Under the 1.5 mm lid of a panel-washing robot, this stiffener takes the tilting moment of a hose boom, 67 N m about a foot at y 42, and carries it to the back of the lid; 200 are needed a year. With x from the middle, y from the lid's front and z from the glass, the lid's underside is at z 211.5, a 6 mm plate under the foot fills y 18 to 76, and the seal leaves room back to y 540. The lid swings about y −5.5, z 179 past the box's front rim (y 10, z 206), a gas spring's lug joins the stiffener's side at x 52, y 177, and a beacon's M4 studs (x ±25, y 470) and lead (0, 470) pass through.

A flat strip under the lid would flex with it, so the stiffener needs depth. I fold 2 mm 5052 into a channel 104 mm wide and 28 deep, with its flat back bonded to the lid. The width brings its side to the spring's lug.

Behind the plate, at y 76, it sees 67 × 479 / 555 = 58 N m. Its section modulus is about 870 mm³, so the leg edges carry 66 MPa, below the roughly 90 MPa that this alloy keeps beside a weld.

The back starts where the plate ends. The legs run on under the plate to y 24, where they are welded to it, and their noses slope up to clear the box's rim as the lid swings. The channel ends at y 510, short of the seal. The beacon's holes are cut in the flat.

CAD program (build123d, mm):

```python
"""Lid channel. Carries the boom's fore and aft moment from the backing plate to the back of the lid."""

from build123d import *

Y = Vector(0, 1, 0)
Z = Vector(0, 0, 1)
SIDES = (1, -1)  # left, right
CLEAR = {3: 3.4, 4: 4.5, 5: 5.5, 6: 6.6, 8: 9}  # ISO 273, medium
SHEET, BEND_R = 2, 2
LID_T = 1.5
LID_Z = 213
BEACON_Y = 470
BEACON_PITCH = 50
BEACON_HOLE = 10
BACKING_T = 6
BACKING_Y = (18, 76)
CHANNEL_W, CHANNEL_H, CHANNEL_END, CHANNEL_NOSE_Y = 104, 28, 510, (24, 46)  # a channel along the lid; its legs run on under the plate
CHANNEL_Z = LID_Z - LID_T


def folded(line, t, r, side=1):
    """Section of bent sheet: line is one face, the metal lies to its left (side 1) or right; r is the inner radius, or one for each bend."""
    points = [Vector(*p) for p in line]
    ways = [(b - a).normalized() for a, b in zip(points, points[1:])]
    normals = [Z.cross(way) * side for way in ways]
    mitres = [normals[0], *((a + b) / (1 + a.dot(b)) for a, b in zip(normals, normals[1:])), normals[-1]]
    far = [p + m * t for p, m in zip(points, mitres)]
    radii = r if isinstance(r, tuple) else (r,) * len(points)
    with BuildSketch() as section:
        with BuildLine():
            Polyline(*points, *far[::-1], close=True)
        make_face()
        for k, (a, b) in enumerate(zip(ways, ways[1:])):
            inner, outer = (far, points) if a.cross(b).Z * side > 0 else (points, far)
            fillet(section.vertices().sort_by_distance(outer[k + 1])[0], radii[k] + t)
            fillet(section.vertices().sort_by_distance(inner[k + 1])[0], radii[k])
    return section.sketch


BEACON_HOLES = {CLEAR[4]: [(s * BEACON_PITCH / 2, BEACON_Y) for s in SIDES], BEACON_HOLE: [(0, BEACON_Y)]}

x, low, under = CHANNEL_W / 2, CHANNEL_Z - CHANNEL_H, CHANNEL_Z - BACKING_T
with BuildPart() as channel:
    extrude(Plane.XZ.offset(-BACKING_Y[1]) * folded([(-x, low), (-x, CHANNEL_Z), (x, CHANNEL_Z), (x, low)], SHEET, BEND_R, -1), amount=CHANNEL_END - BACKING_Y[1], dir=Y)
    with BuildSketch(Plane.YZ.offset(-x), Plane.YZ.offset(x - SHEET)):  # the noses slope to clear the hull's rim as the lid swings
        Polygon((CHANNEL_NOSE_Y[0], under), (CHANNEL_NOSE_Y[0], under - 2 * SHEET), (CHANNEL_NOSE_Y[1], low), (BACKING_Y[1], low), (BACKING_Y[1], under), align=None)
    extrude(amount=SHEET)
    for d, places in BEACON_HOLES.items():
        with Locations(*[(a, b, CHANNEL_Z) for a, b in places]):
            Hole(d / 2, 2 * SHEET)

result = channel.part
```
